- Job: soften the end stop of an 80 mm air piston, one on each face.
- Seat: a round recess in the piston's face, 60 mm across and 1.5 mm deep.
- It lands on a flat aluminium wall and must hold the piston 1.5 mm off it.
- The middle must stay free for a 25 mm rod on one side, and on the other for two 4 mm spanner holes on a 22 mm circle.
- Air comes in at the rim and has to reach the whole face, even at the stop.
- Load: up to 3.3 kN in normal use and 5.0 kN at 10 bar. Greased, dry air.
- Two per actuator, 800 a year.

A flat rubber ring does this, stamped from 3 mm nitrile sheet, which stands the grease. Half its thickness sits in the recess and half stands proud, giving the 1.5 mm gap.

The outside is 59.8 mm, 0.1 mm clear of the recess all round. The 30 mm hole clears the rod, and also the spanner holes, which reach out to 26 mm across.

A closed ring would shut the air out of the middle, so a 6 mm gap is cut through one side. About 2,010 mm² of rubber is left, and 5.0 kN presses it with 2.5 MPa. Glue holds the ring in the recess. That is the weak point, so the recess must be free of grease when it is fitted.

The part in CadQuery (millimetres):

```python
"""Bumper. Its gap lets the air reach the whole piston at the end stop."""

import cadquery as cq

SIDE_PLAY = 0.1  # all round, between the ring and its recess
BUMPER_D = 60
BUMPER_HOLE = 30
BUMPER_T = 3
BUMPER_GAP = 6

outer = BUMPER_D - 2 * SIDE_PLAY
inner = BUMPER_HOLE
height = BUMPER_T
gap = BUMPER_GAP

slot = cq.Workplane("XY").box(outer, gap, height, centered=(False, True, False))

result = (
    cq.Workplane("XY")
    .circle(outer / 2)
    .circle(inner / 2)
    .extrude(height)
    .cut(slot)
)
```
